A floor-standing lifting arm turns on top of a fixed upright. This part is that upright's shaft.

- It stands on a base plate. Heights below are from its foot.
- A bolting flange, 19 mm thick with its top face at 1,851 mm, is welded round its upper end. The flange has eight M12 screws on a 206 mm circle, with heads 18 mm across underneath, outside the shaft.
- A bearing nut of 105 mm diameter and an air union reaching 30 mm from the axis hang inside the top.
- An air fitting 21 mm in diameter enters from one side at 1,727 mm.
- Load: 4.2 kN m of bending from any direction, 2.8 kN of weight.
- The top may lean 5 mrad at most.
- Indoors. 150 a year.

Lean governs, not strength. A round tube is equally stiff in every direction, which suits an arm that turns all round, and it leaves room for the air union.

I take 165.1 × 6.35 tube in S355. Over 1,845 mm, 4.2 kN m leans it 3.7 mrad. The plain wall sees 35 N/mm². The 152 mm bore passes the bearing nut, and the outside stays 11 mm clear of the screw heads.

The tube is sawn 1,845 mm long, so it ends 6 mm below the flange's top face and cannot stand proud of it. One 22 mm hole, through one wall only, admits the air fitting with 1 mm to spare. Even at three times the plain stress, the hole's edge stays near 105 N/mm². It is powder coated after welding.

The part in CadQuery (millimetres):

```python
"""Column."""

import cadquery as cq

T19 = 19.05
COLUMN_D, COLUMN_WALL, COLUMN_TOP = 165.1, 6.35, 1870
COLUMN_L = COLUMN_TOP - T19 - 6  # the tube ends 6 under the flange's face
SLEW_SPINDLE_END = -26
SLEW_UNION_PORT = 98
INLET_HOLE = 22
INLET_Z = COLUMN_TOP + SLEW_SPINDLE_END - SLEW_UNION_PORT

inlet = (
    cq.Workplane("XZ", origin=(0, COLUMN_D / 2, INLET_Z - T19))
    .circle(INLET_HOLE / 2)
    .extrude(12)
)

column = (
    cq.Workplane("XY")
    .circle(COLUMN_D / 2)
    .circle(COLUMN_D / 2 - COLUMN_WALL)
    .extrude(COLUMN_L)
    .cut(inlet)
)

result = column
```
